The right forearm of a toy robot is a barrel that holds a small projector. This is its upper half; it meets the lower half on a level plane through the axis. Zero is the middle of the elbow end; y runs forward, x away from the body.

- Elbow stub of the upper arm: hollow, 13 across, wall 1.5, 9.2 long, leaning 8° toward the body. A vertical 3.3 hole crosses it 5.5 along.
- Lower half: 2.3 × 8 screws come up at (11, 30) and (−11, 21), through recesses 4.8 wide and 0.8 deep.
- Front bezel: body 23.2 across; flange 25.4, from y 43.8 to 45.2, with flats 23.8 apart above and below.
- Projector tube: 9.4 across, on the axis from y 33 forward.
- A sight, 5.8 wide, lies on top from y 13 to 36, with a 2.6 peg at y 32.5.
- Pull on the forearm: 70 N, shared by both halves.
- 100,000 a year.

Everything inside this half is trapped when the two halves close, so its inside is a row of seats. It is moulded in ABS, 1.5 mm thick, and opens straight up without side cores.

At the elbow, a bore and a saddle carry the stub. A vertical pin, 3.1 mm, stands in the saddle and enters the stub's cross hole. It stops both turning and pulling out: half of 70 N on 3.1 × 1.5 mm is 7.5 MPa.

At the mouth, a groove takes the bezel's flange, and its flat roof keys the bezel. Two posts, 4.6 across, take the screws and nest 0.8 into the lower half, which lines up the seam. At 11 mm from the axis they stay clear of the projector tube.

The barrel swells to a radius of 19 and narrows to 13.5 at the mouth. The sight sits on a ridge 2.1 high, with a 2.7 hole for its peg. The ridge is hollow behind to keep the wall even: where it is solid, the wall is 1.5 + 2.1 = 3.6 mm thick, which cools slowly and leaves sink marks. A plain slot 5 mm wide that stops at y 29 would leave that thickness along both its sides, under a ridge up to 12 wide, and from there to the ridge's front end at y 38.5, round the peg's hole. So the hollow follows the ridge's outline, 1.5 mm inside it all round.

CAD program (CadQuery, mm):

```python
"""Cannon top."""

import math
import cadquery as cq

WALL = 1.5  # all shells
DRAFT = 1.5  # outer faces, degrees
RIB_DRAFT = 0.6  # ribs, bosses and bores
PLAY = 0.2  # running clearance of moulded pieces
SCREW_LENGTH = 8  # tapping screw 2.3 x 8
PILOT, POST = 1.8, 4.6  # diameters at a screw
NEST = 0.8  # the post's tip nests in the end of the well


def slope(degrees):
    return math.tan(math.radians(degrees))


def polar(radius, degrees, centre=(0, 0)):
    return centre[0] + radius * math.cos(math.radians(degrees)), centre[1] + radius * math.sin(math.radians(degrees))


def flipped(points):
    return [(-x, y) for x, y in reversed(points)]


def both(points):
    """A symmetric outline from its right half."""
    return list(points) + [p for p in flipped(points) if p[0]]


def pair(points):
    return [points, flipped(points)]


def rect(x0, x1, y0, y1):
    return [(x0, y0), (x1, y0), (x1, y1), (x0, y1)]


def inset(points, by):
    """The polygon, anticlockwise, with every side moved inward."""
    if sum(a[0] * b[1] - a[1] * b[0] for a, b in zip(points, points[1:] + points[:1])) < 0:
        points = points[::-1]
    out = []
    for a, b, c in zip(points[-1:] + points, points, points[1:] + points[:1]):
        u, v = (cq.Vector(b) - cq.Vector(a)).normalized(), (cq.Vector(c) - cq.Vector(b)).normalized()
        share = by / (1 + u.dot(v))
        out.append((b[0] - (u.y + v.y) * share, b[1] + (u.x + v.x) * share))
    return out


def outline(points, by, height):
    """A closed wire, inset, at height(x, y)."""
    return cq.Wire.makePolygon([cq.Vector(x, y, height(x, y)) for x, y in inset(points, by)], close=True)


def prism(points, z0, z1, draft=DRAFT):
    """The outline at z0, narrowing toward z1."""
    levels = [(z0, 0), (z1, abs(z1 - z0) * slope(draft))]
    return cq.Solid.makeLoft([outline(points, by, lambda x, y: z) for z, by in levels], True)


def turned(profile, x=0, y=0):
    """A solid of revolution about z through (radius, z) points."""
    return (
        cq.Workplane("XZ")
        .polyline(profile)
        .close()
        .revolve(360, (0, 0), (0, 1))
        .rotate((0, 0, 0), (0, 0, 1), 100)
        .translate((x, y, 0))
        .val()
    )


def peg(x, y, d, z0, z1, draft=RIB_DRAFT):
    """A round peg, d across at z0 and narrowing toward z1."""
    return turned([(0, z0), (d / 2, z0), (d / 2 - abs(z1 - z0) * slope(draft), z1), (0, z1)], x, y)


def lying(profile, splay=0):
    """A solid of revolution about a line along the parting; profile is (radius, distance along it)."""
    return (
        cq.Workplane(cq.Plane(origin=(0, 0, 0), xDir=(-0.6, 0, -0.8), normal=(0.8, 0, -0.6)))
        .polyline(profile)
        .close()
        .revolve(360, (0, 0), (0, 1))
        .rotate((0, 0, 0), (0, 0, 1), splay)
        .val()
    )


def arch(u0, u1, high, power, lean):
    """Half a cross-section from u1 over the crown to u0: power 2 is an ellipse, 6 nearly square."""
    mid, wide = (u0 + u1) / 2, (u1 - u0) / 2
    lean = min(lean * high, 0.5 * wide)
    turns = [k * math.pi / 240 for k in range(241)]
    rise = [math.sin(t) ** (2 / power) if 0 < k < 240 else 0 for k, t in enumerate(turns)]
    fine = [complex(mid + (wide - lean * r) * math.copysign(abs(math.cos(t)) ** (2 / power), math.cos(t)), high * r) for t, r in zip(turns, rise)]
    run = [0]
    for a, b in zip(fine, fine[1:]):
        run.append(run[-1] + abs(b - a))
    points = [fine[0]]
    for k in range(1, 12):
        s = run[-1] * k / 12
        i = sum(r <= s for r in run) - 1
        points.append(fine[i] + (fine[i + 1] - fine[i]) * (s - run[i]) / (run[i + 1] - run[i]))
    points.append(fine[-1])
    ways = [cq.Vector(-lean, 0, way * high).normalized() * (run[-1] / 12) for way in (1, -1)]
    crown = cq.Edge.makeSpline([cq.Vector(p.real, 0, p.imag) for p in points], tangents=ways, parameters=list(range(13)), scale=False)
    return cq.Wire.assembleEdges([crown, cq.Edge.makeLine(cq.Vector(u0, 0, 0), cq.Vector(u1, 0, 0))])


def even(rows, step):
    """Rows at even steps, on curves through the given ones that never overshoot."""
    steps = [math.hypot(b[0] - a[0], max(abs(v - u) for u, v in zip(a[1:4], b[1:4]))) for a, b in zip(rows, rows[1:])]
    rates = [[(v - u) / h for u, v in zip(a, b)] for a, b, h in zip(rows, rows[1:], steps)]
    slopes = [rates[0], *([2 * p * q / (p + q) if p * q > 0 else 0 for p, q in zip(a, b)] for a, b in zip(rates, rates[1:])), rates[-1]]
    out, count = [], max(round(sum(steps) / step), 14)
    for i in range(count):
        s, k = i * sum(steps) / (count - 1), 0
        while k < len(steps) - 1 and s > steps[k]:
            s, k = s - steps[k], k + 1
        t, h = s / steps[k], steps[k]
        out.append(tuple((1 + 2 * t) * (1 - t) ** 2 * a + t * (1 - t) ** 2 * h * p + t * t * (3 - 2 * t) * b + t * t * (t - 1) * h * q
                         for a, b, p, q in zip(rows[k], rows[k + 1], slopes[k], slopes[k + 1])))
    return out


ELBOW_STUB = 13
ELBOW_KEY = 5.5
ELBOW_PIN = 3.1
SPLAY = 8  # of the right forearm
CANNON_MOUTH, BEZEL_R, BEZEL_FLANGE = 47.5, 11.6, (43.8, 45.2)
CANNON = [(y, -r, r, r, 2) for y, r in ((0, 18), (18, 19), (27, 18.9), (37, 17.2), (CANNON_MOUTH, 13.5))]  # (y, x0, x1, height from the parting, fullness)
CANNON_START = (13, 2.3, 2.3)  # (depth, fullness in plan, fullness in height) of the round end
CANNON_STEP = 3
CANNON_SCREWS = [(11, 30), (-11, 21)]
SIGHT_PEG = (0, 32.5)
RIDGE = both([(5.5, 9.5), (6, 24), (4.6, 27), (6, 33), (3.6, 38.5)])  # under the sight


def laid(wall):
    given, last = CANNON, len(CANNON) - 1
    lean = lambda k, i: math.hypot(1, (given[min(k + 1, last)][i] - given[max(k - 1, 0)][i]) / (given[min(k + 1, last)][0] - given[max(k - 1, 0)][0]))
    rows = [(y, a + wall * lean(k, 1), b - wall * lean(k, 2), h - wall * lean(k, 3), n) for k, (y, a, b, h, n) in enumerate(given)]
    (y, a, b, h, n), *middle, end = rows
    depth, plan, crown = CANNON_START
    spots = [(1 - f ** crown) ** (1 / crown) for f in (0.08, 0.16, 0.25, 0.35, 0.45, 0.55, 0.65, 0.75, 0.84, 0.91, 0.96, 0.99, 1)]
    spots = [t for t in spots if t < 0.9985]
    wide = [(b - a) / 2 * (1 - t ** plan) ** (1 / plan) for t in spots]
    tip = [(y + depth - (depth - wall) * t, (a + b) / 2 - w, (a + b) / 2 + w, h * (1 - t ** crown) ** (1 / crown), n) for t, w in zip(spots, wide)]
    return even(tip + middle + [(end[0] + wall / 2, *end[1:])], CANNON_STEP)


def skin(wall=0):
    """The body with its surface moved inward by wall; it runs a little past the parting."""
    rows, wires = laid(wall), []
    past = 1.2 + wall / 5 + CANNON_STEP / 25
    for k, (y, a, b, h, n) in enumerate(rows):
        p, q = rows[max(k - 1, 0)], rows[min(k + 1, len(rows) - 1)]
        steep = min(math.hypot(1, max(abs(q[1] - p[1]), abs(q[2] - p[2])) / max(q[0] - p[0], 1e-3)), 4)
        wires.append(arch(a, b, h + past, n, slope(DRAFT) * steep).translate(cq.Vector(0, y, -past)))
    return cq.Solid.makeLoft(wires)


def height(x, y, wall=0):
    """z of the surface over a point."""
    rows = laid(wall)
    k = min(max(sum(r[0] <= y for r in rows), 1), len(rows) - 1)
    t = min(max((y - rows[k - 1][0]) / (rows[k][0] - rows[k - 1][0]), 0), 1)
    _, a, b, h, n = (u + (v - u) * t for u, v in zip(rows[k - 1], rows[k]))
    return h * max(1 - abs((2 * x - a - b) / (b - a)) ** n, 0) ** (1 / n)


def stamp(points, high, bevel):
    """A prism through the surface, up to high above it, that narrows outward by bevel."""
    if not bevel:
        return prism(points, -2, 45, RIB_DRAFT)
    cx, cy = (sum(p[i] for p in points) / len(points) for i in (0, 1))
    spots = [(x, y) for a, b in zip(points, points[1:] + points[:1]) for x, y in (a, ((a[0] + b[0]) / 2, (a[1] + b[1]) / 2))] + [(cx, cy)]
    rises = [(x - cx, y - cy, height(x, y) - height(cx, cy)) for x, y in spots]
    xx, xy, yy, xz, yz = (sum(r[i] * r[j] for r in rises) for i, j in ((0, 0), (0, 1), (1, 1), (0, 2), (1, 2)))
    gx, gy = (xz * yy - yz * xy) / (xx * yy - xy * xy), (yz * xx - xz * xy) / (xx * yy - xy * xy)
    plane = lambda x, y: gx * (x - cx) + gy * (y - cy)
    spots += inset(points, -bevel / 2)
    under = min(height(x, y) - plane(x, y) for x, y in spots) - 0.7
    over = max(height(x, y, -high) - plane(x, y) for x, y in spots) + 0.7
    return cq.Solid.makeLoft([outline(points, by, lambda x, y: plane(x, y) + z) for z, by in ((under, -bevel / 2), (over, bevel / 2))], True)


def pads(outlines, rise, bevel=0):
    """Panels that stand proud of the surface."""
    return skin(-rise).intersect(*[stamp(p, rise, bevel) for p in outlines])


def pocket(points, rise, wall):
    """The room behind a panel that stands so far proud, which keeps the wall even."""
    return skin(round(wall - rise, 2)).intersect(stamp(inset(points, wall), rise, 0))


def reach(x, y, d):
    """How far from the parting a hole of that diameter reaches the inside of the wall."""
    return min(abs(height(*polar(d / 2, 90 * k, (x, y)), WALL)) for k in range(4))


def pilot(x, y, tip, depth=SCREW_LENGTH):
    """The core hole of a post, with a lead-in."""
    return turned([(0, tip - 1), (PILOT / 2 + 0.25, tip - 1), (PILOT / 2 + 0.25, tip), (PILOT / 2, tip + 0.3), (PILOT / 2 - depth * slope(0.5), tip + depth), (0, tip + depth)], x, y)


def bezel_groove():
    a, b = BEZEL_FLANGE
    r = BEZEL_R + 0.1
    groove = lying([(0, a - 3), (r - 0.6, a - 3), (r - 0.6, a - 0.15), (r + 1.2, a - 0.05), (r + 1.2, b + 0.05), (r, b + 0.15), (r, CANNON_MOUTH + 1), (0, CANNON_MOUTH + 1)])
    return groove.intersect(cq.Workplane().box(40, 60, 2 * (r + 0.3), centered=(True, False, True)).val())


# The screws' posts, cored down to the wall
tip = -NEST
posts = [peg(x, y, POST, tip, 48, -RIB_DRAFT) for x, y in CANNON_SCREWS]
pilots = [pilot(x, y, tip, max(reach(x, y, PILOT) - tip, SCREW_LENGTH)) for x, y in CANNON_SCREWS]

# The elbow's stub: its collar, its bore, the saddle that carries its end and the pin that keys it
key_x, key_y = polar(ELBOW_KEY, 90 + SPLAY)
elbow_collar = lying([(0, -0.3), (8.6, -0.1), (9.6, 4.2), (0, 4.4)], SPLAY)
bore_r = (ELBOW_STUB + PLAY) / 2
elbow_bore = lying([(0, -2), (bore_r + 0.08, -2), (bore_r - 0.07, 10), (0, 10)], SPLAY)
saddle = prism([(key_x + u, key_y + v) for u, v in both([(1.8, -10), (1.8, 1.9), (5.6, 1.9), (5.6, 3.3)])], 4.8, 48, -RIB_DRAFT)
elbow_pin = peg(key_x, key_y, ELBOW_PIN, 5.7 + 1.8, 5.7 - 0.8)

mouth = prism(rect(-20, 20, BEZEL_FLANGE[0] - 1.4, CANNON_MOUTH + 2), 0, 20, -RIB_DRAFT)

# All beyond the parting, and the rooms less the bosses and ribs that stand in them
below = cq.Workplane(origin=(0, 0, -200)).box(600, 600, 200, centered=(True, True, False)).val()
hollow = below.fuse(skin(WALL), pocket(RIDGE, 2.1, WALL)).cut(mouth, *posts, saddle)  # with the room under the ridge, which follows its outline

shell = skin().fuse(
    elbow_collar,
    pads(pair(rect(7.5, 25, 11, 19)), 0.6),  # band
    pads([RIDGE], 2.1, bevel=2),  # ridge
    skin(-1.6).intersect(*[prism(p, -2, 9) for p in pair([(13, 22), (25, 20.5), (25, 37), (13, 35.5)])]),  # cheeks
    pads(pair([(9.5, 23), (13.6, 22), (13, 31), (9, 34)]), 0.9, bevel=1.2),  # scales
)
shell = shell.cut(hollow, *pilots, elbow_bore, bezel_groove(), peg(*SIGHT_PEG, 2.7, 12, 30, 0))
shell = shell.fuse(elbow_pin)

result = cq.Workplane(obj=shell)
```
